We need the link between shoulder and elbow of a small humanoid, 1,000 a year. Take the shoulder's axis, which runs fore and aft, as datum, with the arm hanging; mm.

In front, 24 from the middle, is the driven horn: a 20 disc with a 9.35 spigot and four 2 mm screws, 8 from the axis. At the rear, also 24 from the middle, a fixed acetal bush with a 9.25 barrel offers a second bearing; 1.9 is free along it.

The elbow servo hangs in a saddle whose flat top is 56.5 below the axis. It takes M2 bolts at 3.5 and 13.5 outward, 12 ahead and behind. The elbow's flat lead, 3.6 wide, comes up in front and must cross to the inside on its way to the shoulder.

The arm swings 0 to 150 degrees outward. The servo stalls at 1.03 N m; the hand holds 100 g, 137 below the axis. Falls are common.

With a driven face on one side and a bush on the other, the natural shape is a fork: a flat base on the saddle and two cheeks up to the axis. I fold it from 1.5 mm aluminium 5052.

Both cheeks get the same 9.5 mm hole, which centres on the spigot in front and turns on the bush behind. They are cut alike, so one bracket serves left and right arms. Only the front cheek takes torque: 1.03 N m / (4 x 8 mm) = 32 N a screw, or 11 MPa on the hole's edge.

From base to the top of its eyes the fork is 67 mm deep, but only 48 mm wide inside. An ordinary punch would foul the first cheek during the second bend, so both are formed over a mandrel.

Each cheek has two windows. The lower one in front, 7.7 mm wide, lets the elbow's lead through to the inside.

The model, in CadQuery:

```python
"""Upper arm."""

from math import acos, atan2, hypot, sqrt, tan
import cadquery as cq

T = 1.5
BEND = 2 * T                 # a square bend, from the outer face to where the flat begins
M2_CLEAR = 2.2
THICK = 19
FORK = 24                    # half the room between a fork's cheeks
HORN_CIRCLE = 8
CENTRE_HOLE = 9.5
EYE = 10.5
SADDLE_T = 2
SADDLE_BOLT_X, SADDLE_BOLT_Y = 10, 12
SEAT = THICK / 2 + SADDLE_T  # from a shaft to the back of its saddle
ELBOW_OUT, UPPER_ARM = 13.5, 68


def outline(sketch, *corners):
    """A closed outline from its corners, counter-clockwise: (x, y, corner radius)."""
    points = [cq.Vector(x, y) for x, y, _ in corners]
    arcs = []
    for before, at, after, (_, _, r) in zip(points[-1:] + points, points, points[1:] + points[:1], corners):
        arrive, leave = (at - before).normalized(), (after - at).normalized()
        setback = r * tan(arrive.getAngle(leave) / 2)
        arcs.append((at - arrive * setback, at + leave * setback))
    sketch = sketch.moveTo(arcs[0][1].x, arcs[0][1].y)
    for start, end in arcs[1:] + arcs[:1]:
        sketch = sketch.lineTo(start.x, start.y)
        if (end - start).Length > 1e-6:
            sketch = sketch.tangentArcPoint((end.x, end.y), relative=False)
    return sketch.close()


inner, outer, base = -4.5, 20.5, SEAT - UPPER_ARM

plate = (
    cq.Workplane("XY", origin=(0, 0, base))
    .center((inner + outer) / 2, 0)
    .rect(outer - inner, 2 * (FORK - T))
    .extrude(T)
)
bolts = (
    cq.Workplane("XY", origin=(0, 0, base))
    .pushPoints([(x, s * SADDLE_BOLT_Y) for x in (ELBOW_OUT - SADDLE_BOLT_X, ELBOW_OUT) for s in (-1, 1)])
    .circle(M2_CLEAR / 2)
    .extrude(T)
)
plate = plate.cut(bolts)

# One bend, with two sighting slots
y, z = T - FORK, base + BEND
bend = (
    cq.Workplane("YZ", origin=(inner, 0, 0))
    .moveTo(y, z - BEND)
    .threePointArc((y - BEND / sqrt(2), z - BEND / sqrt(2)), (y - BEND, z))
    .lineTo(y - T, z)
    .threePointArc((y - T / sqrt(2), z - T / sqrt(2)), (y, z - T))
    .close()
    .extrude(outer - inner)
)
for x in (inner + 2.6, outer - 3.8):
    slot = cq.Workplane("XY").box(1.2, BEND, BEND, centered=False).translate((x, y - BEND, base))
    bend = bend.cut(slot)

# The eye is a rounded corner, where the upright edge meets the tangent from the back corner
back = (-15.7, 3)
tangent = atan2(back[1], back[0]) - acos(EYE / hypot(*back))
eye = (EYE, EYE * tan(tangent / 2), EYE)

cheek = cq.Workplane("XZ", origin=(0, -FORK, 0))
cheek = outline(cheek, (inner, base + BEND, 0), (outer, base + BEND, 0), (outer, -30.5, 3), (10.5, -21.5, 3), eye,
                (*back, 8), (-15.7, -11.5, 7), (-1.5, -28.5, 4), (1.2, -40, 10), (inner, -49.5, 6))
cheek = outline(cheek, (5.2, -13.3, 2.5), (-9.5, -6.8, 2), (-9.5, -11.8, 2), (0.7, -23.5, 2), (5.2, -23.5, 2))
cheek = outline(cheek, (6.5, -28.4, 2.5), (6.5, -49, 2), (14.2, -49, 2), (14.2, -30, 3))
# Servo horn face: four M2 on a 16 circle round the hole for the horn's spigot or the bush
cheek = (
    cheek.moveTo(0, 0).circle(CENTRE_HOLE / 2)
    .polarArray(HORN_CIRCLE, 0, 360, 4).circle(M2_CLEAR / 2)
    .extrude(T)
)

side = cheek.union(bend)
result = plate.union(side).union(side.mirror("XZ"))
```
